- A ring that closes the gap round a servo's output shaft and shields the open ball bearing beneath it from track dust.
- Heights are from the bearing's top face, on the shaft's axis.
- Bearing: outer ring 8.9 to 10 mm across, standing still; inner ring up to 7 mm across, turning.
- Shaft: 5.98 mm, then a 5.9 mm spline from 1.9 up to 5.9 mm. At least 3.5 mm of spline must stay free for the steering arm.
- Cover above: a pocket of 10.01 mm up to 1.0 mm, then a hole of 8.3 mm up to 1.8 mm.
- It must stay in place by itself and not rub on the shaft or the inner ring.
- No working load. 50,000 a year.

With no load to carry, this can be a small acetal moulding, which also slides well if it ever touches the shaft.

A flange 9.8 mm across and 0.8 mm thick lies in the cover's pocket above the bearing. The cover's 8.3 mm hole traps it, with 0.2 mm of play in height, so no fastening is needed. Under the flange a relief 7.6 mm across and 0.1 mm deep keeps it off the turning inner ring.

The neck is 8.2 mm and has 0.05 mm a side in the cover. The shaft has 0.01 mm a side in the bearing's 6 mm bore, and the bearing 0.005 mm a side in its pocket; with the neck's 0.05 mm that makes 0.065 mm. A bore of 6.1 mm would have only 0.06 mm a side round the shaft, and could rub on it even at nominal sizes. So the bore is 6.3 mm: that gives 0.16 mm a side and leaves 0.095 mm for the mouldings' tolerances. The top ends 2.1 mm above the bearing and leaves 3.8 mm of spline free. One side of the flange is cut flat, so the gate's scar stays inside the pocket.

The part in OpenSCAD (millimetres):

```openscad
// Collar. White ring round the shaft; its flange bears on the ball bearing's outer ring only.

$fn = 96;

EDGE_R = 0.3;
BEARING_W = 2.5;
BEARING_Z = 34.6;
COLLAR_D = 8.2;
COLLAR_Z = 39.2;
COLLAR_BORE = 6.3;  // the neck meets the cover before the bore can meet the shaft
FLANGE_D = 9.8;
FLANGE_T = 0.8;
GATE_FLAT_X = 4.4;
COLLAR_RELIEF_D = 7.6;  // clears the bearing's inner ring
COLLAR_RELIEF = 0.1;
eps = 0.01;

module flange() {
    difference() {
        cylinder(d = FLANGE_D, h = FLANGE_T);
        translate([GATE_FLAT_X, -FLANGE_D / 2, -eps])
            cube([FLANGE_D, FLANGE_D, FLANGE_T + 2 * eps]);
    }
}

// Cylinder with a rounded top edge
module neck(d, h, r) {
    rotate_extrude()
        polygon(concat(
            [[0, 0], [d / 2, 0]],
            [for (a = [0 : 5 : 90]) [d / 2 - r + r * cos(a), h - r + r * sin(a)]],
            [[0, h]]
        ));
}

difference() {
    union() {
        flange();
        neck(COLLAR_D, COLLAR_Z - BEARING_Z - BEARING_W, EDGE_R);
    }
    translate([0, 0, -eps])
        cylinder(d = COLLAR_BORE, h = COLLAR_Z);
    translate([0, 0, -eps])
        cylinder(d = COLLAR_RELIEF_D, h = COLLAR_RELIEF + eps);
}
```
